- Outer shell and front panel of a drive rack in a computer's 3.5 inch bay; 20 000 a year, indoors.
- Datum: x from the case's middle, y back from the front face, z up from the underside.
- Bay: 101.6 × 25.4 mm. Host's M3 screws enter both sides at y 25, 85, 115, z 4.5.
- Drive carrier: 71.3 wide about x 6.5, z 3.7 to 21, slides out forwards. Its lever's heel swings to x 44.7, within 7 mm of z 12.5.
- Lock: 12 mm barrel, 10.6 over flats, at x −37, z 12.7. Its cam, y 9.7 to 11.2, swings up to z 25.1.
- Base: floor from y 10, cut back to y 11.8 from x −46.8 to −31.2; flanges at x ±49.8, notched 4.6 wide at the host's screws, tapped M3 at y 36.7 and 104.3, z 5.6; rear wall's face y 129.6, its top z 24.5.
- Inner cage: walls at x −30.15 and 43.15, the left one with two arms out to x −43.15. Steady it at x ±43.15, near y 26 and 98, z 21.
- Hinge wire, 99.2 long, at y 5.2, z 23.1: keep it in.
- Let warm air out above the drive.

The shell has to fill the bay and still have a front, so I fold top, sides and front from one sheet of 0.8 mm galvanised DX51D in a progressive die, then paint it. Threads and countersinks stay bare for earth.

At 101.2 mm wide it has 0.2 mm a side in the bay, so the case screws sit in countersinks. Collars 0.9 mm high give the host's screws more thread than the bare sheet could.

The carrier's opening is 71.7 × 18.4 mm, with a notch to x 45.1 for the lever's heel. The lock's hole has two flats against turning. The cam rises past the top's underside at 24.6, so the top has a slot, 14 × 2.5 mm.

Wings fold back from the front and shut in the hinge wire. Four tabs, bent down from windows, stand 0.15 mm outside the cage. A rear tab hooks over the base's wall, and a joggled tongue laps its floor under the lock. Twenty-six slots let air out.

The rear tab stands 0.8 mm behind the base's wall, so that its bend starts only at the wall's face, y 129.6, and the wall's top edge keeps 0.1 mm of air under the flat sheet. With the tab 0.1 mm behind the wall, the inside of the bend would bite 0.2 mm into that edge. In return, the wall can lean back 0.8 mm before the tab holds it.

The model, in FreeCAD:

```python
"""Cover."""

import FreeCAD as App
import Part
from FreeCAD import Vector
from math import cos, tan

W, L, H = 101.2, 129.6, 25.4  # external 3.5 inch bay
T = 0.8  # sheet of cover, base and cage, and their inner bend radius
BEND, RELIEF, CORNER_R, JOINT = 2 * T, 1, 0.4, 0.3  # outer bend radius, relief slits, punched corners, gap at seams
WING, SEAM = 9.7, 10.3
LAP_X, LAP_W, LAP_Y, LAP_END = -39, 15, (10.1, 11.5), 14.5  # joggled lap of the cover's lip on the base
MOUNT_Y, MOUNT_Z = (25, 85, 115), 4.5  # M3 side holes of a 3.5 inch floppy bay
CASE_SCREW_Y, CASE_SCREW_Z, SINK_D, SINK_HOLE, COLLAR_H = (36.7, 104.3), 5.6, 5, 3.9, 0.9
VENT, VENT_PITCH, VENT_Y, VENT_COUNT = (10, 1.6), (4, 12.3), 89.2, (13, 2)
WINDOW_X, WINDOW_Y, WINDOW = 41.5, (26, 98.3), (7.7, 7)
TAB_X, TAB_W, TAB_H, REAR_TAB_W, REAR_TAB_H = 43.3, 5, 6, 9.6, 5
BAY_X, BAY_W, BAY_Z, BAY_H = 6.5, 71.7, 12.7, 18.4  # the tray's opening
NOTCH_X, NOTCH = 45.1, (4.5, 15)  # room for the lever's heel
LOCK_X = -37
CAM_SLOT, CAM_SLOT_Y = (14, 2.5), 10.6
LOCK_D = 12
LOCK_FLATS = 10.6
MID = 12.5

XY = App.Placement()
YZ = App.Placement(Vector(), App.Rotation(Vector(1, 1, 1), 120))


def front(y):
    """A plane across the rack at y: sketch in x and z, extrude toward the front."""
    return App.Placement(Vector(0, y, 0), App.Rotation(Vector(1, 0, 0), 90))


def span(x, y, z):
    """A box between two values on each axis."""
    size = [abs(b - a) for a, b in (x, y, z)]
    return Part.makeBox(*size, Vector(min(x), min(y), min(z)))


def punch(x, y, z):
    """A box through the sheet, with rounded corners."""
    box = span(x, y, z)
    return box.makeFillet(CORNER_R, [e for e in box.Edges if abs(e.Length - T) < 1e-6])


def slot(length, width):
    """A slot along x through the top, centred on x = y = 0."""
    r = width / 2
    a = length / 2 - r
    outline = [
        Part.LineSegment(Vector(-a, -r, H), Vector(a, -r, H)),
        Part.Arc(Vector(a, -r, H), Vector(a + r, 0, H), Vector(a, r, H)),
        Part.LineSegment(Vector(a, r, H), Vector(-a, r, H)),
        Part.Arc(Vector(-a, r, H), Vector(-a - r, 0, H), Vector(-a, -r, H)),
    ]
    return Part.Face(Part.Wire([edge.toShape() for edge in outline])).extrude(Vector(0, 0, -T))


def folded(plane, extent, *corners, t=T, r=T):
    """Bent sheet: its middle line runs through the corners, and it is extruded along the plane's normal."""

    def left(direction):
        return Vector(-direction.y, direction.x, 0) * (t / 2)

    points = [Vector(*corner, min(extent)) for corner in corners]
    last = points[0] - left((points[1] - points[0]).normalize())
    outline = []
    # up one face of the sheet and back down the other
    for path in (points, points[::-1]):
        start = path[0] + left((path[1] - path[0]).normalize())
        outline.append(Part.LineSegment(last, start))
        last = start
        for before, corner, after in zip(path, path[1:], path[2:]):
            come, go = (corner - before).normalize(), (after - corner).normalize()
            half = come.getAngle(go) / 2
            setback = (r + t / 2) * tan(half)
            bend_start = corner - come * setback + left(come)
            bend_end = corner + go * setback + left(go)
            inward = (go - come).normalize()
            center = corner + inward * ((r + t / 2) / cos(half))
            bend_middle = center - inward * bend_start.distanceToPoint(center)
            outline.append(Part.LineSegment(last, bend_start))
            outline.append(Part.Arc(bend_start, bend_middle, bend_end))
            last = bend_end
        end = path[-1] + left((path[-1] - path[-2]).normalize())
        outline.append(Part.LineSegment(last, end))
        last = end
    face = Part.Face(Part.Wire([edge.toShape() for edge in outline]))
    sheet = face.extrude(Vector(0, 0, abs(extent[1] - extent[0])))
    sheet.Placement = plane
    return sheet


def countersunk(side, y, z, hole_d, sink_d, depth):
    """A screw hole with a 90 degree countersink, going in from the outside of a side wall."""
    outside, inward = Vector(side * W / 2, y, z), Vector(-side, 0, 0)
    hole = Part.makeCylinder(hole_d / 2, depth, outside, inward)
    return hole.fuse(Part.makeCone(sink_d / 2, 0, sink_d / 2, outside, inward))


x, top, flat, rear = W / 2 - T / 2, H - T / 2, W / 2 - BEND, L + 1.5 * T  # the rear tab's bend starts behind the base's wall
lap = (LAP_X - LAP_W / 2, LAP_X + LAP_W / 2)  # shuts the seam under the lock, where the cage's floor doesn't cover it
cover = folded(front(0), (-L, -SEAM), (-x, 0), (-x, top), (x, top), (x, 0))
feet = [e for e in cover.Edges if e.BoundBox.ZMax < 0.01 and e.BoundBox.YLength < 0.01]
cover = cover.makeFillet(1, feet)
parts = [
    folded(YZ, (-flat, flat), (SEAM, top), (T / 2, top), (T / 2, T / 2), (WING, T / 2)),
    folded(XY, (BEND, H - BEND), (-x, WING), (-x, T / 2), (x, T / 2), (x, WING)),
    span((-W / 2, W / 2), (BEND, SEAM - T), (H - T, H)),
    span((-W / 2, W / 2), (BEND, WING), (0, T)),
    folded(YZ, lap, (WING - 1, T / 2), (LAP_Y[0], T / 2), (LAP_Y[1], 1.5 * T), (LAP_END, 1.5 * T)),
]
for side in (-1, 1):
    parts.append(span((side * W / 2, side * (W / 2 - T)), (BEND, WING), (T + JOINT, H - T - JOINT)))
for part in parts:
    cover = cover.fuse(part).removeSplitter()

# openings in the top
vent = slot(*VENT).rotated(Vector(), Vector(0, 0, 1), 90)
vents = [
    vent.translated(
        Vector(
            (i - (VENT_COUNT[0] - 1) / 2) * VENT_PITCH[0],
            VENT_Y + (j - (VENT_COUNT[1] - 1) / 2) * VENT_PITCH[1],
            0,
        )
    )
    for i in range(VENT_COUNT[0])
    for j in range(VENT_COUNT[1])
]
cam_slot = slot(*CAM_SLOT).translated(Vector(LOCK_X, CAM_SLOT_Y, 0))
windows = [
    punch(
        (side * WINDOW_X - WINDOW[0] / 2, side * WINDOW_X + WINDOW[0] / 2),
        (y - WINDOW[1] / 2, y + WINDOW[1] / 2),
        (H - T, H),
    )
    for side in (-1, 1)
    for y in WINDOW_Y
]
rear_relief = span(
    (-REAR_TAB_W / 2 - RELIEF, REAR_TAB_W / 2 + RELIEF), (L - 1.5 * T, L + 1.5 * T), (H - T, H)
)
cover = cover.cut(vents + [cam_slot] + windows + [rear_relief])

# tabs bent down from the top
for side in (-1, 1):
    root, tab = side * (WINDOW_X + WINDOW[0] / 2), side * (TAB_X + T / 2)
    for y in WINDOW_Y:
        cover = cover.fuse(
            folded(front(y), (-TAB_W / 2, TAB_W / 2), (root, top), (tab, top), (tab, H - TAB_H))
        )
cover = cover.fuse(
    folded(YZ, (-REAR_TAB_W / 2, REAR_TAB_W / 2), (L - 2, top), (rear, top), (rear, H - REAR_TAB_H))
).removeSplitter()

# openings in the front
bay = punch(
    (BAY_X - BAY_W / 2, BAY_X + BAY_W / 2), (0, T), (BAY_Z - BAY_H / 2, BAY_Z + BAY_H / 2)
)
notch = punch((NOTCH_X - NOTCH[0], NOTCH_X), (0, T), (MID - NOTCH[1] / 2, MID + NOTCH[1] / 2))
flats = (LOCK_FLATS + 0.2) / 2
lock_flats = span((LOCK_X - flats, LOCK_X + flats), (0, T), (BAY_Z - LOCK_D, BAY_Z + LOCK_D))
lock = Part.makeCylinder(
    (LOCK_D + 0.2) / 2, T, Vector(LOCK_X, 0, BAY_Z), Vector(0, 1, 0)
).common(lock_flats)
cover = cover.cut(bay).cut(notch).cut(lock)

# screw holes in the sides, the mounting holes with extruded collars
for side in (-1, 1):
    collars = [
        Part.makeCylinder(
            3 / 2 + T / 2,
            COLLAR_H,
            Vector(side * (W / 2 - T - COLLAR_H), y, MOUNT_Z),
            Vector(side, 0, 0),
        )
        for y in MOUNT_Y
    ]
    mounts = [countersunk(side, y, MOUNT_Z, 3, 3.8, T + COLLAR_H) for y in MOUNT_Y]
    case_screws = [countersunk(side, y, CASE_SCREW_Z, SINK_HOLE, SINK_D, T) for y in CASE_SCREW_Y]
    cover = cover.multiFuse(collars).cut(mounts + case_screws)

result = cover.removeSplitter()
Part.show(result)
```
